This carrier tilts a small camera on a robot's head and turns with the servo that it holds. Datum: tilt axis y, camera level, x forward, z up.

Cheeks stand at y = ±15.8. The right one (−y) is 2 mm thick with a 5.4 mm hole on the axis; at the left the servo's own output is the pivot. The servo fills x −6 to 17, z ±6, y −13.3 to 8.2. Its ears rest at y = 1.7, are 2.5 thick, reach x = 21.6, and take 1.7 × 6 mm tapping screws at x = −8.5 and 19.5. Its lead leaves the front end near y = −10.8.

The camera's neck stands on top at z = 10.4, held by a 2.2 mm screw from below at x = 7. It has a lip that hangs at x = −3.3. Stop ribs on both cheeks, beyond y = ±7, meet this part at x 22.8 to 25, z = −4. Stall is 0.18 N m. 500 a year.

Three faces are needed: one with a pivot, one under the neck and one to meet the stops. I join them as an end wall, a roof and a front wall, open below so that the servo slides in. It is an ABS moulding, drawn along y with 0.5° of draft.

The end wall is 1.6 mm thick, 0.6 clear of the cheek, and carries a 5 mm pivot. The front wall ends at z = −4, where the ribs land. The roof's rear edge, at x = −3.3, keys the neck's lip.

Two bosses hold the servo by its ears, with 0.3 mm left behind its case, so the case never decides where it sits. Stall puts 180/28 = 6.4 N on each screw. The front boss starts 8 mm off the end wall and hangs from the front wall by a rib; the lead passes under it. The neck's hole crosses the draw, so it is drilled afterwards.

The part in FreeCAD (millimetres):

```python
"""Cradle. Holds the tilt servo by its ears and carries the neck. The servo slides in from below, its lead under the tail's boss. The tilt axis is y."""

import math

import FreeCAD as App
import Part
from FreeCAD import Vector

MICRO_TAIL = 17
MICRO_H = 25.5
EAR_Z = -10.5
EAR_HOLES = (8.5, -19.5)
ARM_TOP = 4.5
DRAFT = 0.5
PLAY = 0.1
YOKE_IN = 15.8
YOKE_T = 2
ARM_SUNK = 0.9
PIVOT_D = 5
NECK_HOLE = 2.4
PILOT_17 = 1.4
TILT_Y = YOKE_IN + ARM_SUNK - ARM_TOP
CRADLE_T, CRADLE_TOP, CRADLE_FRONT, CRADLE_CHIN = 1.6, 10.5, 25, -4
EAR_BOSS, LEAD_WAY, LEAD_WAY_W = 4.4, 8, 5  # the tail's boss begins so far off the end wall, and the tilt servo's lead passes under it
NECK_X = 7
NECK_LIP = 10.3  # from the screw to the lip that hangs behind the roof of the cradle


def rod(d, z0, z1, x=0, y=0):
    """A round boss or hole along z."""
    return Part.makeCylinder(d / 2, abs(z1 - z0), Vector(x, y, min(z0, z1)))


def drafted_rod(r, y0, y1, taper, x=0):
    """A round boss or core along y, r at y0 and slimmer at y1."""
    length = abs(y1 - y0)
    return Part.makeCone(r, r - length * math.tan(math.radians(taper)), length, Vector(x, y0, 0), Vector(0, y1 - y0, 0))


def drafted(points, y, length, taper):
    """A prism along +y that slims from its outline at y. The points are (x, z), with the inside on their left."""
    inset = length * math.tan(math.radians(taper))
    base = [Vector(x, y, z) for x, z in points]
    end = []
    for i, p in enumerate(base):
        n1 = (p - base[i - 1]).normalize().cross(Vector(0, 1, 0))
        n2 = (base[(i + 1) % len(base)] - p).normalize().cross(Vector(0, 1, 0))
        end.append(p + (n1 + n2) * (inset / (1 + n1.dot(n2))) + Vector(0, length, 0))
    return Part.makeLoft([Part.makePolygon(base + base[:1]), Part.makePolygon(end + end[:1])], True, True)


CRADLE_FLOOR = TILT_Y - MICRO_H - 3 * PLAY  # the inner face of the cradle's end wall, on y: the servo sits on its ears only


def lead_way():
    """The room under the tail's boss, open through the end wall."""
    start, end = MICRO_TAIL - 0.2, CRADLE_FRONT - YOKE_T
    w = LEAD_WAY_W / 2
    return drafted([(start, -w), (end, -w), (end, w), (start, w)], CRADLE_FLOOR - CRADLE_T, CRADLE_T + LEAD_WAY, 1)


drilled = True

floor, top, front, wall, chin = CRADLE_FLOOR, CRADLE_TOP, CRADLE_FRONT, YOKE_T, CRADLE_CHIN
boss, rear = TILT_Y + EAR_Z - CRADLE_FLOOR, NECK_X - NECK_LIP

outline = [(-11.5, -2.5), (-7, -6), (19, -6), (front - wall - 0.5, chin), (front, chin), (front, top - 3), (front - 3, top), (-8, top), (-11.5, 2.5)]
points = [Vector(x, floor, z) for x, z in outline]
part = Part.Face(Part.makePolygon(points + points[:1])).extrude(Vector(0, -CRADLE_T, 0))

pivot_end = -YOKE_IN - YOKE_T
pivot = Part.makeCylinder(PIVOT_D / 2, floor - CRADLE_T - pivot_end, Vector(0, floor - CRADLE_T, 0), Vector(0, -1, 0))
pivot = pivot.makeChamfer(0.5, [e for e in pivot.Edges if e.CenterOfMass.y < pivot_end + 0.01])
part = part.fuse(pivot).removeSplitter()
part = part.cut(drafted_rod(1, floor, floor - 2.6, 1))  # cores the pivot

roof = drafted([(front - wall, chin), (front, chin), (front, top - 3), (front - 3, top), (rear, top), (rear, top - wall), (front - 3.8, top - wall),
                (front - wall, top - 3.8)], floor, -2 * CRADLE_FLOOR, DRAFT)
part = part.fuse(roof).removeSplitter()

for x in EAR_HOLES:
    part = part.fuse(drafted_rod(EAR_BOSS / 2, floor, floor + boss, DRAFT, -x))
    if x < 0:
        rib_end = front - wall / 2
        part = part.fuse(drafted([(-x, -1.2), (rib_end, -1.2), (rib_end, 1.2), (-x, 1.2)], floor, boss, DRAFT))
    part = part.removeSplitter()
    part = part.cut(Part.makeCylinder(PILOT_17 / 2, 5, Vector(-x, floor + boss, 0), Vector(0, -1, 0)))

# cores the nose's boss
part = part.cut(drafted_rod(1.1, floor - CRADLE_T, floor - CRADLE_T + 10, 1, -EAR_HOLES[0]))
part = part.cut(lead_way())
if drilled:
    part = part.cut(rod(NECK_HOLE, top - wall - 1, top, NECK_X))

result = part.removeSplitter()
Part.show(result)
```
